- Cover for the rear of a robot arm's first joint. It also carries the arm's signal light.
- Zero is the housing's rear face; heights run outward, in mm.
- Housing: 120 across outside, with a 113.5 bore, 5 deep, for sealing. An O-ring with a 2 mm cord is available.
- Three posts with M3 threads on a 36 radius, at 90°, 210° and 330°, end at height 20.1. The screws are M3x8 with sealing heads.
- Board, plugs and wires inside: 88 across, up to height 27.
- Light: a clear ring, bore 84.2, 104.5 outside, 8 high, over an LED ring, bore 84.4, 98 outside, 2.5 high. Its lead leaves at a radius of 45.5. Both rings are glued to the cover.
- Dust, oil mist and wiping. It comes off for service.
- 60 a year.

Sixty a year don't pay for a mould, and this shape has a groove, deep screw wells and a step for the light. Powder-printed PA12 makes it in one piece with 2.5 mm walls, 1.5 mm under the groove and 1.25 mm round the screw wells, and paint closes the surface.

The seal works sideways. A lip of 113 mm enters the housing's bore, and its groove leaves the 2 mm cord 1.7 mm of room, a 15% squeeze. The height of the posts therefore doesn't change the sealing.

Three 9 mm bosses stand on the posts and take the screws' force, so the rim hangs 0.5 mm clear of the housing. The heads sit at the bottom of wells, 2 mm above the posts.

At the top the outside steps in to 84 mm over a height of 8 mm, where the LED ring and the clear ring sit. A 5 mm hole passes the lead. It opens into the sealed inside, so the clear ring's glue must run all round, at its bore and at its foot. Two notches in the rim let a blade lift the cap against its O-ring.

The model, in FreeCAD:

```python
"""Turret cap. The housing's rear face, the brief's zero, lies at z = 124 here."""

import math
import FreeCAD as App
import Part
from FreeCAD import Vector

WALL, CAP_WALL = 4.5, 2.5
CAP_GAP = 0.5
GLAND = 1.7
GROOVE_W = 2.6
GROOVE_Z = 2.1
LIP_H = 4.5
BRAKE_SEAT = 5
EAR_T = 2
POST_H = 20
BOARD_T = 1.6
POST_ANGLES = (90, 210, 330)

# The large joint. Its z runs from the housing's front face back to the cap.
length, top, crown = 124, 162, 49
gear_end, stator_len, post_r = 54.5, 30, 36
shield_z = gear_end + 1
shield_end = shield_z + 3
stator_z = shield_end + 1
stator_end = stator_z + stator_len
brake_z = stator_end + 6
carrier_end = brake_z + BRAKE_SEAT
board_z = carrier_end + EAR_T + POST_H
post_end = board_z + BOARD_T + POST_H
cap_z = length + CAP_GAP

rear = 60
LIGHT_R, LIGHT_H = 42, 8
Z = Vector(0, 0, 1)
CAP_HEAD, CLEARANCE = 5.5, 3.4  # M3


def polar(r, angle, z=0):
    return Vector(r * math.cos(math.radians(angle)), r * math.sin(math.radians(angle)), z)


def curved(rows):
    """Half the section of a round body whose side is a curve through rows (radius, height)."""
    points = [Vector(r, 0, z) for r, z in rows]
    side = Part.BSplineCurve()
    side.interpolate(points)
    rest = Part.makePolygon([points[-1], Vector(0, 0, rows[-1][1]), Vector(0, 0, rows[0][1]), points[0]])
    return Part.Face(Part.Wire([side.toShape()] + rest.Edges))


def turned(outside):
    """Revolves rows (diameter, z) about z."""
    rows = [(0, outside[0][1]), *outside, (0, outside[-1][1])]
    points = [Vector(d / 2, 0, z) for d, z in rows]
    return Part.Face(Part.makePolygon(points + points[:1])).revolve(Vector(0, 0, 0), Z, 360)


def disc(d, z0, z1, at=Vector(0, 0, 0)):
    return Part.makeCylinder(d / 2, z1 - z0, at + Z * z0)


def cap_rows(inset=0):
    return [(rear - inset, cap_z), ((rear + crown) / 2 + 1.5 - inset, (cap_z + top) / 2), (crown - inset * 0.6, top - inset)]


posts = [polar(post_r, a) for a in POST_ANGLES]
cap_seat = 2 * (rear - WALL) + 2.5

cap = curved(cap_rows()).revolve(Vector(0, 0, 0), Z, 360)
light = disc(2 * rear + 2, top - LIGHT_H, top + 1).cut(disc(2 * LIGHT_R, top - LIGHT_H - 1, top + 2))
cap = cap.cut(light)
roof = [(2 * crown, top - LIGHT_H - CAP_WALL), (2 * (LIGHT_R - CAP_WALL), top - LIGHT_H - CAP_WALL), (2 * (LIGHT_R - CAP_WALL), top - CAP_WALL)]

lip, (middle_r, middle_z) = cap_seat - 0.5, cap_rows(CAP_WALL)[1]
root, start = cap_seat - 2 * GLAND, length - LIP_H
low, high = length - GROOVE_Z - GROOVE_W / 2, length - GROOVE_Z + GROOVE_W / 2
cap = cap.fuse(turned([(lip - 0.6, start), (lip, start + 0.3), (lip, low), (root, low), (root, high), (lip, high), (lip, cap_z)]))
cap = cap.removeSplitter()
cap = cap.cut(turned([(root - 3, start), (root - 3, cap_z + 1), (lip - 0.5, cap_z + 4), (2 * middle_r, middle_z), *roof]))

cap = cap.multiFuse([disc(9, post_end, top - CAP_WALL + 0.1, p) for p in posts]).removeSplitter()
for p in posts:
    cap = cap.cut(disc(CAP_HEAD + 1, post_end + 2, top + 1, p))
    cap = cap.cut(disc(CLEARANCE, post_end - 1, post_end + 3, p))

notch_y = lip / 2 + 1
notch_w = rear + 1 - notch_y
for y in (notch_y, -rear - 1):
    cap = cap.cut(Part.makeBox(8, notch_w, 1, Vector(-4, y, cap_z)))  # pry notches

cap = cap.cut(Part.makeCylinder(5 / 2, CAP_WALL + 1, Vector(-LIGHT_R - 3.5, 0, top - LIGHT_H), -Z))  # for the lamp's lead

result = cap.removeSplitter()
Part.show(result)
```
